- Two of these hold a water-sampling instrument across a submersible's bow.
- Instrument: cylinder 220 mm across, 720 long, 70 kg. Its axis is the datum and lies level, across the craft.
- Clamps sit 215 mm to each side of its middle. Full diameter is available from 150 to 315 mm; the sensors lie in a waist between, within the 220 mm, and the ends are rounded.
- Mount: flat, vertical steel plate 8 mm thick, its face 122 mm aft of the axis.
- The instrument must slide out sideways for calibration, with tools used from ahead.
- Seas may press 20 kPa on its 0.16 m² side, 1.6 kN per clamp.
- Permanently in salt water, painted.
- Two a year.

Because the instrument leaves sideways, a closed ring will do, and no split or hinge is needed. I cut the ring and its foot as one piece from 20 mm S355, to be welded to the steel plate behind.

The bore is 222 mm, with 1 mm all round. A seawater paint system some 0.4 mm thick leaves 0.6 mm of that. It would more than fill the 0.2 mm round the instrument in a 220.4 mm bore, and the instrument would not go in. The ring's wall is about 19 mm. Aft it becomes a flat foot 260 mm high, cut at 122 mm, where 11 mm remains behind the bore.

Two M10 set screws, 35° above and below dead ahead, push the cylinder back against the foot and take up the play. Their threads leave 5 mm of metal on each side in the plate's thickness.

A vertical 1.6 kN at 122 mm gives 195 N m on the foot, about 1 MPa across its height. Paint must be renewed where the instrument rubs.

CAD program (build123d, mm):

```python
"""Probe clamp. It is drawn lying flat: the instrument's axis is z, pointing to port, with z = 0 in the middle of the plate's thickness; x points aft to the mount, and y up.
STEM_Y, PROBE_Y, UP, AFT and PORT are named after the craft's axes, not the clamp's."""

import math
from functools import cache
from build123d import *

RIB_T = 20
KEEL_T = 8
STEM_Y = -92
PROBE_Y = -222
PROBE_D = 220
UP = Vector(0, 0, 1)
AFT = Vector(0, 1, 0)
PORT = Vector(1, 0, 0)
CUT = Mode.SUBTRACT


def sin(degrees):
    return math.sin(math.radians(degrees))


def cos(degrees):
    return math.cos(math.radians(degrees))


def tan(degrees):
    return math.tan(math.radians(degrees))


def polar(radius, degrees, centre=(0, 0)):
    return centre[0] + radius * cos(degrees), centre[1] + radius * sin(degrees)


def aim(origin, z, x=None):
    """A place whose z axis points along z, with its x axis as near to x as can be."""
    z = Vector(z).normalized()
    x = Vector(x) if x is not None else PORT if abs(z.X) < 0.9 else AFT
    return Plane(origin, x - z * x.dot(z), z).location


def radial(radius, degrees, z=0):
    """A place on a cylinder about z, looking outward."""
    return aim((*polar(radius, degrees), z), (*polar(1, degrees), 0), UP)


def rounded_line(points, close=False):
    """A wire through corners (place, radius); a radius of 0 leaves the corner sharp."""
    spots, ends = [Vector(p) for p, _ in points], []
    for k, (spot, (_, radius)) in enumerate(zip(spots, points)):
        if radius:
            a, b = (spots[k - 1] - spot).normalized(), (spots[(k + 1) % len(spots)] - spot).normalized()
            half = a.get_angle(b) / 2
            ends.append((spot + a * (radius / tan(half)), spot + (a + b).normalized() * (radius / sin(half) - radius), spot + b * (radius / tan(half))))
        else:
            ends.append((spot, None, spot))
    edges = []
    for here, after in zip(ends, ends[1:] + ends[:close]):
        if (after[0] - here[2]).length > 1e-4:
            edges.append(Edge.make_line(here[2], after[0]))
        if after[1] is not None:
            edges.append(Edge.make_three_point_arc(*after))
    return Wire(edges)


def shape(points, plane=Plane.XY):
    """A face on the plane, through (u, v) or (u, v, corner radius)."""
    face = Face(rounded_line([(p[:2], p[2] if len(p) > 2 else 0) for p in points], True))
    return plane * (face if face.normal_at().Z > 0 else -face)


def rod(diameter, start, end):
    start, end = Vector(start), Vector(end)
    return Solid.make_cylinder(diameter / 2, (end - start).length, Plane(start, z_dir=end - start))


def hole(diameter, depth, lead=0):
    """A hole down from z = 0, begun lead above it."""
    return rod(diameter, (0, 0, lead), (0, 0, -depth))


def cut(places, tool):
    with Locations(*places):
        add(tool, mode=CUT)


PROBE_SCREWS = [radial(PROBE_D / 2 + 20, a) for a in (145, 215)]


@cache
def make_probe_clamp():
    r, foot = PROBE_D / 2 + 20, STEM_Y - KEEL_T - PROBE_Y
    with BuildPart() as clamp:
        with BuildSketch():
            Circle(r)
            Rectangle(foot, 2 * r, align=(Align.MIN, Align.CENTER))
            add(shape([(foot, -r), (r + 1, -r), (r + 1, r), (foot, r)]), mode=CUT)
            Circle(PROBE_D / 2 + 1, mode=CUT)  # room for 0.4 of paint, and for the instrument to slide
        extrude(amount=RIB_T / 2, both=True)
        cut(PROBE_SCREWS, hole(10, 22))
    return clamp.part


result = make_probe_clamp()
```
